The bent spout of a drinking water faucet must turn freely all the way round without leaking, and stay where it is put. This part is the spout's foot.

Datum: the floor of the bore in the faucet's stainless body, z = 0, upwards.
- Bore: 10.1 mm across, 20 mm deep, with a lead-in at its mouth. From z = 10 to 16 it is relieved to 11.5 mm, with a second lead-in just below, so that the O-rings pass the set screw's hole uncut.
- An M4 set screw enters from the side at z = 13 and must keep the spout from being pulled out.
- Spout: stainless tube, 10 mm outside, 8 mm inside, starting at z = 20.
- Stock O-rings, 7.5 x 1.5 mm.
- About 1 L/min; water passage at least 4 mm.
- 50 N pressing down on the spout's mouth, 124 mm from the axis.
- 20,000 a year, safe for drinking water.

Turning inside a stainless bore, a stainless foot would tend to gall, so this one is phosphor bronze, turned from bar.

The 10 mm barrel fills the bore's 20 mm depth. Two O-rings at z = 3 and 7 sit in grooves 7.7 mm across; the squeeze is 1.5 − (10.1 − 7.7) / 2 = 0.3 mm, or 20%. Their friction holds the spout where it is left. A third groove, 4.2 mm wide at z = 13, takes the set screw's end, which stops the foot from lifting but not from turning.

On top, a spigot 7.95 mm across and 6 mm long is brazed into the tube. It is stressed the most, since the bore supports the grooves below: 50 N x 124 mm = 6.2 N m gives 134 MPa round the 4 mm bore. Brazing softens bronze, so this load should be tested on samples. A 0.3 mm chamfer leads the lower end into the bore.

CAD program (CadQuery, mm):

```python
"""Swivel."""

import cadquery as cq

SPOUT_D, SPOUT_WALL = 10, 1
SWIVEL_L = 20
SWIVEL_WAY = 4
SWIVEL_IN = 6
GROOVE_D = 7.7
SEAL_ZS = (3, 7)
SEAL_W = 2
KEEPER_Z = 13
KEEPER_W = 4.2
BRAZE = 0.05


def tube(d, bore, z0, z1):
    return cq.Workplane("XY", origin=(0, 0, z0)).circle(d / 2).circle(bore / 2).extrude(z1 - z0)


swivel = (
    tube(SPOUT_D, SWIVEL_WAY, 0, SWIVEL_L)
    .faces("<Z")
    .edges(cq.selectors.RadiusNthSelector(-1))
    .chamfer(0.3)
)
swivel = swivel.union(
    tube(SPOUT_D - 2 * SPOUT_WALL - BRAZE, SWIVEL_WAY, SWIVEL_L, SWIVEL_L + SWIVEL_IN)
)
for z, w in [(z, SEAL_W) for z in SEAL_ZS] + [(KEEPER_Z, KEEPER_W)]:
    swivel = swivel.cut(tube(SPOUT_D, GROOVE_D, z - w / 2, z + w / 2))

result = swivel
```
